This is the nut that holds a propeller on its motor, and it is also the nose of the rotor. An M6 x 1 right-hand stud stands 7 mm out of the propeller's hub. The hub is glass-filled nylon, flat on top, 13 mm across with a 6.1 mm bore.

The crew changes propellers in the field and tightens this nut to 1.2 N m with something small enough for a pocket. It spins at up to 8,000 rpm, so keep it light and round, with nothing to catch a sleeve. Nothing limits its height. We fit 300 a year.

Tightening to 1.2 N m pulls the stud with roughly 1.2 / (0.2 x 0.006) = 1,000 N. On nylon that needs area: a face of 11.5 mm round a 6.1 mm bore has 75 mm², so the hub bears 13 MPa.

A round body with a thread on its axis is a lathe part, and 6061 bar keeps it light. The thread is 10 mm deep for 7 mm of stud, so the nut seats on the hub before the stud reaches the end of the thread.

Flats for a spanner would leave edges. Instead a 2.5 mm hole crosses the nose at 14.2 mm for a short bar, 1.4 mm above the end of the tapping drill's full width. That drill's point is 1.5 mm long and just nicks the cross hole, which does no harm. The cross hole's own drill would wander on the curved nose, so it starts on a 3 mm spot face. Above a 5 mm barrel the outline curves to a 2.4 mm tip, 18 mm up.

The model, in CadQuery:

```python
"""Spinner CCW."""

import cadquery as cq

STUD_D = 6
STUD_PITCH = 1
SPINNER_D, SPINNER_H, SPINNER_BARREL, SPINNER_TIP = 11.5, 18, 5, 2.4
SPINNER_THREAD, SPINNER_DRILL, TOMMY_D, TOMMY_Z = 10, 11.5, 2.5, 14.2  # tightened to 1.2 N m
TOMMY_SPOT_D, TOMMY_SPOT_R = 3, 2.7  # spot face in the nose, where the tommy hole's drill starts square

rim, stud, core = SPINNER_D / 2, STUD_D / 2, (STUD_D - STUD_PITCH) / 2
spinner = (
    cq.Workplane("XZ")
    .moveTo(0, SPINNER_H)
    .lineTo(0, SPINNER_DRILL)
    .lineTo(core, SPINNER_DRILL)
    .lineTo(core, SPINNER_THREAD)
    .lineTo(stud, SPINNER_THREAD)
    .lineTo(stud, 0)
    .lineTo(rim, 0)
    .lineTo(rim, SPINNER_BARREL)
    .tangentArcPoint((SPINNER_TIP / 2, SPINNER_H), relative=False)  # tangent to the barrel
    .close()
    .revolve(360, (0, 0), (0, 1))
)

# for the tommy bar
tommy = cq.Workplane("YZ").center(0, TOMMY_Z).circle(TOMMY_D / 2).extrude(SPINNER_D, both=True)
spot = (
    cq.Workplane("YZ")
    .workplane(offset=TOMMY_SPOT_R)
    .center(0, TOMMY_Z)
    .circle(TOMMY_SPOT_D / 2)
    .extrude(SPINNER_D)
)

result = spinner.cut(tommy).cut(spot)
```
